A flat connector housing needs its underside closed for good after its wires are in. Datum: middle of the housing's foot, cable toward -y. The opening is 12.8 mm square at the foot and draws in to 12.75 at a ledge at height 3.05, to close against. On the cable side it runs on, 8.2 wide, to y = -9.4. The ribbon, 5.6 x 1.4, lies at height 3.8 in a channel 6.2 wide; the housing has ridges above it at y = -8.8 and -7.5, down to 4.28. Four sprung contact legs, about 1 mm wide, hang through at x = ±1.1 and ±3.3, y = -2.9, and swing 0.3 toward +y. The mating outlet brings a block 1.8 high and two studs, 4.88 across, at x = ±4, y = 4, which should help to hold the plug. The ribbon may be pulled with 4.5 N. 100,000 a year.

Two heights fix the thickness. The outlet's block reaches 1.8 and the ledge lies at 3.05, so the floor runs from 1.9 to 3.05. I mould it in ABS, which can be welded to an ABS housing.

The plate is 12.64 mm square, about 0.06 clear all round at its own height. A tongue 8.1 wide closes the cable side. On the tongue stand two teeth, right under the housing's ridges. They leave 0.95 mm for the 1.4 ribbon, so the pull stays away from the contacts. The teeth are 6.0 wide, 0.1 clear of the channel's wall on each side, and still span the 5.6 ribbon. At 6.2, the same as the channel they rise into, they would have no play, while the tongue can shift by 0.05 to either side.

Four slots, 1.3 x 2.1, let the legs through. They run from y = -3.05 to -0.95, which leaves the legs free to swing.

A post, 3.2 across, hangs between the two studs. The gap there is 3.12, so it presses each by 0.04 and adds to the plug's hold. The mould parts at half the plate's thickness, and both halves form the slots.

The model, in FreeCAD:

```python
"""Plug floor. Closes the plug's housing once its wires are in, and clamps the ribbon."""

import math
import FreeCAD as App
import Part
from FreeCAD import Vector

PITCH = 8
PLAY = 0.2
WALL = 1.5
POST_D = 3.2
DRAFT = 0.5
SLANT = math.tan(math.radians(DRAFT))
EDGE = 0.15
CONTACT_PITCH = 2.2
CONTACT_X = [(k - 1.5) * CONTACT_PITCH for k in range(4)]
CONTACT = (1, 0.3)  # width, thickness
CONTACT_Y = -2.75
SLOT = (1.3, 2.1)  # width, length
SLOT_Y = CONTACT_Y - CONTACT[1] / 2 - 0.15 + SLOT[1] / 2
BLOCK = (12.84, 6.4, 1.8)  # width, depth, height
KEY_W = 8
OUTLET_W = 2 * PITCH - PLAY
PLUG_COLLAR = 1.5
PLUG_CABLE_Z = 3.8
RIBBON_WAY = (6.2, 1.5)  # width, height
PLUG_FLOOR = (BLOCK[2] + 0.1, PLUG_CABLE_Z - RIBBON_WAY[1] / 2)  # underside, top
TOOTH = (0.9, 0.2)  # foot, crest
PINCH = 0.95
PLUG_TEETH_Y = (-8.8, -7.5)


def block(x0, x1, y0, y1, z0, z1):
    """A square feature between two corners."""
    return Part.makeBox(abs(x1 - x0), abs(y1 - y0), abs(z1 - z0), Vector(min(x0, x1), min(y0, y1), min(z0, z1)))


def outlet_slots(z0, z1, size=SLOT, y=SLOT_Y):
    width, length = size
    return [block(x - width / 2, x + width / 2, y - length / 2, y + length / 2, z0, z1) for x in CONTACT_X]


def pinch_teeth(places, z, way, height):
    """Teeth across a ribbon whose middle lies at z: above it if way is 1, and below it if -1."""
    foot, crest = TOOTH
    # 0.1 clear of the channel's wall on each side, since the tongue can shift by 0.05
    reach = RIBBON_WAY[0] / 2 - 0.1
    crest_z = z + way * PINCH / 2
    foot_z = crest_z + way * height
    ridges = []
    for y in places:
        points = [
            Vector(-reach, y - crest / 2, crest_z),
            Vector(-reach, y + crest / 2, crest_z),
            Vector(-reach, y + foot / 2, foot_z),
            Vector(-reach, y - foot / 2, foot_z),
        ]
        profile = Part.Face(Part.makePolygon(points + points[:1]))
        ridges.append(profile.extrude(Vector(2 * reach, 0, 0)))
    return ridges


low, top = PLUG_FLOOR
half = OUTLET_W / 2 - WALL - 0.08
floor = block(-half, half, -half, half, low, top)
floor = floor.makeChamfer(EDGE, [e for e in floor.Edges if e.CenterOfMass.z > top - 1e-4])
tongue = block(-KEY_W / 2 - 0.05, KEY_W / 2 + 0.05, -OUTLET_W / 2 - PLUG_COLLAR, 1 - half, low, top)
floor = floor.fuse(tongue).removeSplitter()
teeth = pinch_teeth(PLUG_TEETH_Y, PLUG_CABLE_Z, -1, (RIBBON_WAY[1] - PINCH) / 2)
post = Part.makeCone(POST_D / 2, POST_D / 2 + low * SLANT, low, Vector(0, PITCH / 2, 0))
floor = floor.fuse(teeth + [post]).removeSplitter()
# a slot for each sprung leg
floor = floor.cut(outlet_slots(low, top)).removeSplitter()

result = floor
Part.show(result)
```
